A stepper turns a levelling staff through this gear, at 30 degrees a second and up to 1.5 N m at the staff. The mating pinion is brass, module 1, 30 teeth, 8 mm wide, on an axis 75 mm from the staff's. The gear centres on an 83.96 mm spigot and rests on a 100 mm flange with four M3 threads on a 93 mm circle. Heights start at that flange: a fixed cover is 13 mm above. To check the zero position, an inductive switch looks up from below at 55 mm radius, its face 0.8 mm under the flange's top, and it must see metal once per turn. Rain gets in, and nobody will grease the teeth. Ten a year.

A centre distance of 75 mm with a 30-tooth pinion of module 1 leaves 120 teeth for this gear, a 4 : 1 reduction. I make it in acetal, which runs dry against brass and does not rust. It also helps the zero switch: the gear is invisible to it, so one steel M4 screw at 55 mm radius is the only metal that passes over it. That radius lies outside the 100 mm flange, and the M4 x 8 screw ends flush with the gear's underside.

At 1.5 N m the teeth carry 1.5/0.06 = 25 N. Over 8 mm of width that bends them at about 7 MPa, little for acetal. The width matches the pinion's.

The blank is turned from tube with an 84 mm bore, which gives it 0.04 on the spigot, then hobbed. A mould would not pay at ten a year. Four 3.4 mm holes take the M3 screws. The teeth are cut 0.08 mm thin for backlash.

The part in CadQuery (millimetres):

```python
"""Turn gear."""

import math
import cadquery as cq

CLEAR = {3: 3.4, 4: 4.5, 5: 5.5, 6: 6.6}
GEAR_MODULE = 1
GEAR_TEETH = 120
GEAR_W = 8
BACKLASH = 0.08
ROTOR_SPIGOT = 84
GEAR_PCD = 93
HOME_R = 55


def sin(degrees):
    return math.sin(math.radians(degrees))


def cos(degrees):
    return math.cos(math.radians(degrees))


def polar(r, degrees):
    return r * cos(degrees), r * sin(degrees)


GEAR_SCREWS = [polar(GEAR_PCD / 2, a) for a in (45, 135, 225, 315)]
HOME = (0, HOME_R)


def gear_outline(teeth):
    """Involute teeth of 20 degrees, one of them on +x."""
    r = GEAR_MODULE * teeth / 2
    base, root, tip = r * cos(20), r - 1.25 * GEAR_MODULE, r + GEAR_MODULE
    involute = lambda radius: math.degrees(math.tan(a := math.acos(min(base / radius, 1))) - a)
    half = lambda radius: 90 / teeth - math.degrees(BACKLASH / 2 / r) + involute(r) - involute(radius)
    outline = cq.Workplane("XY").moveTo(*polar(root, half(root) - 360 / teeth))
    for k in range(teeth):
        mid = k * 360 / teeth
        outline = (
            outline.lineTo(*polar(root, mid - half(root)))
            .threePointArc(polar(r, mid - half(r)), polar(tip, mid - half(tip)))
            .threePointArc(polar(tip, mid), polar(tip, mid + half(tip)))
            .threePointArc(polar(r, mid + half(r)), polar(root, mid + half(root)))
        )
    return outline.close()


result = (
    gear_outline(GEAR_TEETH)
    .extrude(GEAR_W)
    .faces(">Z")
    .workplane(origin=(0, 0, GEAR_W))
    .hole(ROTOR_SPIGOT)
    .pushPoints(GEAR_SCREWS)
    .hole(CLEAR[3])
    .pushPoints([HOME])
    .hole(4)
)
```
